- Needed: 300 a year, for a small indoor robot car.
- The wall closes the car's right side between the wheels and carries its power switch and charging socket.
- Datum: the wall's middle, at the floor's top face.
- Floor and deck are 26.5 mm apart. Each has three slots, 12.4 x 3.25 mm, at 0 and ±25.4 mm along the wall. The wall must stay put without glue, and come out again.
- The rocker switch snaps into a 19.8 x 13 mm opening in a panel 2 to 3 mm thick. Its centre is 14 mm behind the datum and 13 mm up; its bezel is 21 x 15 mm.
- The USB-C socket snaps into a round-ended 13 x 7 mm opening, 17 mm ahead and 13 mm up; its bezel is 15 x 9 mm.
- The tyres come to 48.5 mm ahead and 45.5 mm behind.
- Plugging in pushes with up to 20 N.

The switch accepts a panel of up to 3 mm and the slots are 3.25 mm wide, so 3 mm plywood suits both. It is laser-cut, openings included.

The wall is 86 mm long, which leaves 2.5 mm to the nearer tyre, and 26.5 mm high, so it props the deck off the floor. Three tabs above and three below are 12.5 mm wide, 0.1 mm more than their slots. Two slits in each tab, running 1.3 mm past the shoulder, leave a 1.75 mm finger at either edge. The slot squeezes these fingers, and they hold the wall without glue.

The 20 N push bends the wall between floor and deck. With both openings taken off its length, 20 x 26.5 / 4 over 53 mm of 3 mm sheet gives about 2 MPa. The openings are 14.6 mm apart, so the bezels don't meet.

The model, in CadQuery:

```python
"""Right wall."""

import cadquery as cq

PLY = 3  # set to the measured sheet: the wall's thickness and the tabs' length follow it
LEAD_IN = 0.5
TAB = 12.5
SLIT = 0.5
TAB_SLIT_GAP = 8.5  # two slits make a spring finger of each edge of a tab
TAB_SLIT_PAST = 1.3  # beyond the shoulder
FLOOR_Z, WALL_H = 18, 26.5
FLOOR_TOP = FLOOR_Z + PLY
SIDE_X = -1.5
SIDE_L = 86
SIDE_TAB_PITCH = 25.4
PANEL_Z = 34
SWITCH_X = -15.5
SWITCH_CUT = (19.8, 13)  # the KCD1's cut-out for panels of 2 to 3 mm
USB_X = 15.5
USB_CUT = (13, 7)


def row(count, pitch):
    return [(k - (count - 1) / 2) * pitch for k in range(count)]


def side_wall():
    """A wall that stands on y = 0, with tabs for floor and deck."""
    tabs = row(3, SIDE_TAB_PITCH)
    # each strip runs the full height and ends in a tab below and a tab above
    strips = (
        cq.Workplane("XY")
        .pushPoints([(x, WALL_H / 2) for x in tabs])
        .box(TAB, WALL_H + 2 * PLY, PLY)
        .edges("|Z")
        .chamfer(LEAD_IN)
    )
    slit_y = (TAB_SLIT_PAST - PLY) / 2
    slits = (
        cq.Workplane("XY")
        .pushPoints(
            [
                (x + dx, y)
                for x in tabs
                for dx in row(2, TAB_SLIT_GAP)
                for y in (slit_y, WALL_H - slit_y)
            ]
        )
        .box(SLIT, PLY + TAB_SLIT_PAST, 2 * PLY)
    )
    return (
        cq.Workplane("XY")
        .center(0, WALL_H / 2)
        .box(SIDE_L, WALL_H, PLY)
        .union(strips)
        .cut(slits)
    )


switch_hole = (
    cq.Workplane("XY")
    .center(SWITCH_X - SIDE_X, PANEL_Z - FLOOR_TOP)
    .rect(*SWITCH_CUT)
    .extrude(PLY, both=True)
)
usb_hole = (
    cq.Workplane("XY")
    .center(USB_X - SIDE_X, PANEL_Z - FLOOR_TOP)
    .slot2D(*USB_CUT)
    .extrude(PLY, both=True)
)

result = side_wall().cut(switch_hole).cut(usb_hole)
```
